- Soft outer skin of a toy cockroach for cats. It also has to carry the toy and turn its shaking into a forward run.
- Shaking: 0.15 N, rotating about the long axis at 130 Hz, centred at x 38.5. The toy weighs 7 g.
- Datum: floor under the tail, x to the nose, z up.
- Upper shell: a hard humped back, 12 mm wide at its lower edge, z 10.6, and 14 at the head; the skin goes on over it.
- Lower shell: 11 mm wide beside the skin's lower edge, nearly 13 at the head, belly at z 4, a knob down to z 1.5. Its 1.2 mm pegs at (3.45, 0), (34.5, ±3.95) and (41.8, 0) stand in notches from z 9.6 to 10.6, which the upper shell closes.
- Cats bite and pull at it, and it runs into walls.
- Envelope of the toy: 55 × 25 × 22 mm.
- Yearly need: 300,000.

Grip, spring and a soft nose all call for rubber, and separate legs could be pulled out, so everything is one TPE moulding. Twelve legs, 2.15 mm at the root and 1.75 mm at the tip, leave the rim at z 9.5. Five pairs curve back 2.1 mm, so they bend under the downward force and spring forward. The tail pair is nearly upright and drags.

The pocket is 0.15 mm tighter than the shell at its sides, so the skin shakes with it, and a ledge closes under the shell's edge at z 10.6. Stretch alone would not stop teeth, so four eyes, 2.8 mm across and 1 mm thick, go over the pegs. Each has 1.6 mm² of rubber beside its hole and tears at about 11 N, taking 7 MPa.

The mould has a slide on each side, parted down the middle of the legs, which also vents them.

The model, in build123d:

```python
"""Cover."""

import functools
from build123d import *

RIM_Z = 9.5  # underside of the yellow rim
FLANGE_Z = 9.6
SEAM_Z = 10.6  # seam between the shells, and the cover's ledge
BAND_Z = 11.6  # wings and head lean in from here
RIM_TOP = 12.1
WALL = 1
PLAY = 0.05
OVERRUN = 20  # cutters run out this far
TRIM = 0.1  # lofts run this far past the face that ends them
TAIL_ROWS = [(0.1, 0.7, 12, 0, 0.1, 0), (0.5, 2, 12.3, 0, 0.5, 0)]
BACK_ROWS = [
    (1.4, 3.3, 12.6, 2, 1, 13.5),
    (2.9, 4.7, 13.3, 3.3, 1.4, 13.9),
    (5.1, 6.1, 14.4, 4.6, 1.7, 14.5),
    (8, 7.1, 15.7, 5.3, 1.9, 15.3),
    (11.5, 7.6, 16.8, 5.5, 1.9, 16.1),
    (15, 7.9, 17.4, 5.7, 1.9, 16.7),
    (18.5, 8.1, 17.7, 5.9, 1.9, 17.2),
    (22, 8.1, 17.6, 6, 2, 17.4),
    (25, 8.1, 17.1, 6, 2.4, 17.4),
    (28, 8, 16.2, 5.9, 3.1, 16.9),
    (31, 7.8, 14.7, 5.9, 4.2, 15.5),
    (33.3, 7.4, 13.1, 5.9, 5.1, 13.7),
    (34.9, 7, 12, 6.1, 5.8, 12.2),
]
WING_T = 1  # at the crest
GRIP = 0.15  # the cover's pocket is this much tighter than the shells, so that it shakes with them
WING_LIP = 0.45  # from the crest to the spine
LIP_R = 0.6
LIP_FADE = 0.12  # the lip's rounding fades out toward the tail
WING_CURVE = [(0, 0), (0.04, 0.15), (0.27, 0.66), (0.6, 1), (1, 1)]  # control points from a soft crease at the band to the crest, as shares inward and upward
SHOULDER_CURVE = [(0, 0), (0.03, 0.76), (0.3, 0.98), (1, 1)]  # the same for the shell under the wing
RIM_ROUND = 0.4
TAIL_LIFT = [(0, 11), (0.1, 10), (1.8, 9.7), (5.5, RIM_Z)]  # control points: the rim's underside curls up at the tail
TAIL_GAP = 0.4  # between the spine's end and the rim
GROOVE_D = 0.7
GROOVE_LIFT = 0.4  # the groove fades out at its lower end
GROOVE_RUN_OUT = 1.5
GROOVE_STEPS = 12
GROOVE_DEPTHS = (0.1, 0.2, 0.2, 0.2, 0.3)
GROOVES = [  # each from band to crest: x, and degrees above the seam as seen from the centre line
    [(17, 12), (15.2, 26), (12.7, 38), (9.3, 50), (6.2, 61)],
    [(21.8, 12), (20.2, 26), (18.1, 40), (14.8, 56), (11.7, 68)],
    [(26.3, 10), (25.2, 23), (23.5, 38), (21, 56), (18.4, 70)],
    [(30.4, 10), (29.4, 20), (28.2, 32), (26.4, 48), (24.1, 66)],
]
NOTCH_X = (5.6, 11.4, 18.3, 24.1)  # the crest steps where each groove runs out
NOTCH = (1.5, 0.6, 0.35)  # length behind and ahead, and depth
HEAD_X = 37.6  # the crown
HEAD_CHEEK = [(33.2, 0), (33.7, 3.6), (34.8, 6), (36.3, 6.9), (39.2, 6.5), (42.6, 4.9)]
HEAD_FACE = [(44.2, 2.7), (43.8, 0)]  # corner and hollow middle of the face
COLLAR_SIDE = [(33.5, 6.3), (33.9, 7.3), (34.9, 7.9), (36.5, 8.1), (39.6, 7.6), (43.1, 5.9), (44.7, 4.1), (45.1, 2.4), (44.8, 0)]
PAD_PLAN = [(34.9, 7.1), (36.8, 7.1), (36.8, 8), (35.7, 8), (34.9, 7.7)]  # a small step under each corner of the collar
PAD_H = 0.25
ANTENNA_PATH = [(43.6, 4.3, 10.5), (46.6, 6.6, 10.2), (48.4, 9.5, 9.7)]
ANTENNA_D = (1.7, 0.85)  # at root and tip
LEG_X = 8.1
LEG_PITCH = 4.7
LEG_Y = [5.9, 6.3, 6.6, 6.7, 6.7, 6.5]  # the rows follow the rim, from tail to head
LEG_RAKE = [0.5, 2.1, 2.1, 2.1, 2.1, 2.1]  # tip behind root: the last pair drags, the others drive
LEG_D = (2.15, 1.75)  # at root and tip
HEEL_D = 1.2  # a ridge grows out of the back of each leg, and ends in a heel above the tip
HEEL_PATH = [(0.2, 0.3), (0.55, 0.5), (0.88, 0.55)]  # share of the leg's length, and distance behind its middle
LEG_ROOTS = [(LEG_X + k * LEG_PITCH, side * y, rake) for side in (-1, 1) for k, (y, rake) in enumerate(zip(LEG_Y, LEG_RAKE))]
WAIST_X = 21
FLANGE_SIDE = [(1.8, 1.6), (3, 2.9), (5.1, 4.1), (7, 4.7), (WAIST_X, 5.5), (26, 5.5), (34.4, 5.2), (36.4, 6.4), (39.2, 6), (42.4, 4.5), (44, 2.4)]
FLANGE_R = 1.4
MOTOR_X = 27.9  # rear face
CAN_L = 8
CRADLE_X = (MOTOR_X + 1.4, MOTOR_X + CAN_L - 1.4)
PEG_D = 1.2
TAIL_PEG = (3.45, 0, 180, 2)  # x, y, the way to the rim, and height above the seam
NECK_PEGS = [(CRADLE_X[1], s * 3.95, s * 90, 1.5) for s in (1, -1)]
NOSE_PEG = (41.8, 0, 0, 1)
PRESSED_PEGS = [TAIL_PEG, *NECK_PEGS]
PEGS = [*PRESSED_PEGS, NOSE_PEG]
EYE_D = 2.8
EYE_REACH = 3
TAIL_EYE_X = 2.7  # behind this the eye is as wide as the tail
UP, DOWN = (0, 0, 1), (0, 0, -1)


def flipped(points):
    """The other half of a plan, running back."""
    return [(x, -y) for x, y in reversed(points) if y]


def between(start, end, shares):
    return [(start[0] + (end[0] - start[0]) * u, start[1] + (end[1] - start[1]) * v) for u, v in shares]


def hit(body, origin, direction):
    """Where a ray leaves the body."""
    return max((p for p, _ in body.find_intersection_points(Axis(origin, direction))), key=Vector(direction).dot)


def wing_section(x, wide, crest, shell, spine, top):
    """Across both wings: a band with a rounded foot, the curve to the crest, and a lip that falls toward the spine."""
    low, ridge, lip = RIM_Z - TRIM, spine + WING_LIP, min(LIP_R, LIP_FADE * x + PLAY / 2)
    with BuildSketch(Plane.YZ.offset(x)) as section:
        with BuildLine():
            for s in (1, -1):
                Bezier((s * (wide - RIM_ROUND), low), (s * wide, RIM_Z), (s * wide, RIM_Z), (s * wide, BAND_Z))
                Bezier(*between((s * wide, BAND_Z), (s * ridge, crest), WING_CURVE))
                Bezier((s * ridge, crest), (s * (ridge - lip), crest), (s * (ridge - lip), crest - lip))
            Line((lip - ridge, crest - lip), (ridge - lip, crest - lip))
            Line((RIM_ROUND - wide, low), (wide - RIM_ROUND, low))
        make_face()
    return section.sketch


def back_section(x, wide, crest, shell, spine, top, inset=0):
    """Across the upper shell: a shoulder under each wing and the flat spine between them."""
    shell, spine, low, foot, top = shell - inset, spine - inset, SEAM_Z - 3 * TRIM - inset, crest - WING_T - inset, top - inset
    with BuildSketch(Plane.YZ.offset(x)) as section:
        with BuildLine():
            for s in (1, -1):
                Bezier(*between((s * shell, low), (s * spine, foot), SHOULDER_CURVE))
            Polyline((spine, foot), (spine - PLAY, top), (PLAY - spine, top), (-spine, foot))
            Line((-shell, low), (shell, low))
        make_face()
    return section.sketch


def head_section(z, behind=1, ahead=1, across=1, inset=0):
    """Round cheeks, a facet on each side and the hollow face."""
    rear, front, side = HEAD_X - HEAD_CHEEK[0][0], HEAD_FACE[0][0] - HEAD_X, max(y for _, y in HEAD_CHEEK)

    def shrunk(x, y):
        share = behind * (1 - inset / rear) if x < HEAD_X else ahead * (1 - inset / front)
        return HEAD_X + (x - HEAD_X) * share, y * across * (1 - inset / side)

    cheek, (corner, middle) = [shrunk(*p) for p in HEAD_CHEEK], [shrunk(*p) for p in HEAD_FACE]
    round_back = flipped(cheek) + cheek
    with BuildSketch(Plane.XY.offset(z - inset)) as section:
        with BuildLine():
            Spline(*round_back)
            Line(cheek[-1], corner)
            ThreePointArc(corner, middle, (corner[0], -corner[1]))
            Line((corner[0], -corner[1]), round_back[0])
        make_face()
    return section.sketch


def flange_plan(z, inset=0):
    """The lower shell's top, which closes head and tail from below."""
    with BuildSketch(Plane.XY.offset(z)) as plan:
        Polygon(*(FLANGE_SIDE + flipped(FLANGE_SIDE))[::-1], align=None)
        if inset:
            offset(amount=-inset, kind=Kind.INTERSECTION)
        fillet(plan.vertices(), FLANGE_R - inset)
    return plan.sketch


def eye_plan(z, gap=0):
    """The cover's four eyes, each on a tab from the rim; with a gap, their notches in the lower shell. The holes are left for the pegs."""
    with BuildSketch(Plane.XY.offset(z)) as plan:
        with Locations(*[Location((x, y), way) for x, y, way, _ in PEGS]):
            with Locations((EYE_REACH / 2, 0)):
                SlotCenterToCenter(EYE_REACH, EYE_D + 2 * gap)
        with Locations((TAIL_EYE_X + gap, 0)):
            Rectangle(EYE_REACH, 3 * EYE_D, align=(Align.MAX, Align.CENTER))
        with Locations(*[peg[:2] for peg in PEGS]):
            Circle(PEG_D / 2, mode=Mode.SUBTRACT)
    return plan.sketch


def horn(path, diameters):
    """A round taper along a path, ending in a ball."""
    root, tip = diameters
    with BuildPart() as taper:
        for share in (0, 0.25, 0.5, 0.75, 1):
            with BuildSketch(Plane(path @ share, z_dir=path % share, x_dir=(path % share).cross(Vector(1, 0, 0)))):
                Circle((root + (tip - PLAY - root) * share**1.5) / 2)
        loft()
        with Locations(Plane(path @ 1, z_dir=path % 1)):
            Sphere(tip / 2)
    return taper.part


@functools.cache
def leg(rake):
    """Leaves the rim square and curves back to the floor."""
    with BuildLine() as path:
        TangentArc((0, 0, RIM_Z + WALL / 2), (-rake, 0, LEG_D[1] / 2), tangent=DOWN)
    with BuildLine() as ridge:
        ThreePointArc(*[path.edge() @ share - Vector(behind, 0, 0) for share, behind in HEEL_PATH])
    with BuildPart() as limb:
        add(horn(path.edge(), LEG_D))
        add(horn(ridge.edge(), (HEEL_D, HEEL_D)))
    return limb.part


def antenna(side):
    with BuildLine() as path:
        ThreePointArc(*[(x, side * y, z) for x, y, z in ANTENNA_PATH])
    return horn(path.edge(), ANTENNA_D)


def groove(wings, stations):
    """The cutter for one groove: it dips into the wing above the band and notches the crest."""
    points = []
    for (x, angle), depth in zip(stations, GROOVE_DEPTHS):
        out = Vector(0, 1, 0).rotate(Axis.X, angle)
        points.append(hit(wings, (x, 0, SEAM_Z), out) + out * (GROOVE_D / 2 - depth))
    lead = (points[0] - points[1]).normalized() + Vector(0, GROOVE_LIFT, 0)
    with BuildLine() as line:
        path = Spline(points[0] + lead, *points, points[-1] + (points[-1] - points[-2]).normalized() * GROOVE_RUN_OUT)
    with BuildPart() as cutter:
        for share in (k / GROOVE_STEPS for k in range(GROOVE_STEPS + 1)):
            way = path % share
            with BuildSketch(Plane(path @ share, z_dir=way, x_dir=way.cross(Vector(0, 1, 1)).cross(way))):
                Circle(GROOVE_D / 2)
        loft()
    return cutter.part


def crest_at(x):
    """The height of the wings' crest."""
    a, b = next((a, b) for a, b in zip(BACK_ROWS, BACK_ROWS[1:]) if x <= b[0])
    return a[2] + (b[2] - a[2]) * (x - a[0]) / (b[0] - a[0])


@functools.cache
def cover_outside():
    """Wings, collar, antennae and legs, before the pocket for the body is cut."""
    with BuildPart() as collar:
        with BuildSketch(Plane.XY.offset(RIM_Z - PLAY)):
            with BuildLine():
                rim = Spline(*COLLAR_SIDE, *flipped(COLLAR_SIDE))
                Line(rim @ 1, rim @ 0)
            make_face()
        extrude(amount=RIM_TOP - RIM_Z + PLAY)
        fillet(collar.edges().filter_by(GeomType.BSPLINE), RIM_ROUND)
        with BuildSketch(Plane.XY.offset(RIM_Z - PAD_H)):
            Polygon(*PAD_PLAN, align=None)
            Polygon(*flipped(PAD_PLAN), align=None)
        extrude(amount=PAD_H + RIM_ROUND)
    with BuildPart() as outside:
        loft([wing_section(*row) for row in TAIL_ROWS + BACK_ROWS])
        with BuildSketch(Plane.XZ):
            with BuildLine():
                Bezier(*TAIL_LIFT)
                Polyline(TAIL_LIFT[-1], (HEAD_X, RIM_Z), (HEAD_X, 0), (0, 0), TAIL_LIFT[0])
            make_face()
        extrude(amount=OVERRUN, both=True, mode=Mode.SUBTRACT)
        cutters = [groove(outside.part, stations) for stations in GROOVES]
        add(cutters + [cutter.mirror(Plane.XZ) for cutter in cutters], mode=Mode.SUBTRACT)
        with BuildSketch(Plane.XZ):
            behind, ahead, depth = NOTCH
            for x in NOTCH_X:
                flanks = [(x + run, crest_at(x + run) + depth) for run in (2 * ahead, -2 * behind)]
                Polygon((x, crest_at(x) - depth), *flanks, align=None)
        extrude(amount=OVERRUN, both=True, mode=Mode.SUBTRACT)
        add([collar.part, *(Pos(x, y) * leg(rake) for x, y, rake in LEG_ROOTS)])
        add([antenna(1), antenna(-1)])
    return outside.part


@functools.cache
def cover_pocket():
    """The body's room in the cover: the back with a slot over the spine, the head, and the opening inside the ledge, less the eyes."""
    x, wide, crest, shell, spine, _ = BACK_ROWS[0]
    rows = [(x - TAIL_GAP, wide, crest - TAIL_GAP / 2, shell - TAIL_GAP, spine - TAIL_GAP / 2), *(row[:5] for row in BACK_ROWS[1:])]
    with BuildPart() as pocket:
        loft([back_section(x, wide, crest - GRIP, shell - GRIP, spine, crest + WALL) for x, wide, crest, shell, spine in rows])
        extrude(head_section(RIM_Z, inset=GRIP), RIM_TOP - RIM_Z + WALL, dir=UP)
        split(bisect_by=Plane.XY.offset(SEAM_Z))
        extrude(flange_plan(SEAM_Z, GRIP), SEAM_Z - RIM_Z + WALL / 2, dir=DOWN)
        extrude(eye_plan(SEAM_Z), SEAM_Z - FLANGE_Z, dir=DOWN, mode=Mode.SUBTRACT)
    return pocket.part


with BuildPart() as cover:
    add(cover_outside())
    add(cover_pocket(), mode=Mode.SUBTRACT)

result = cover.part
```
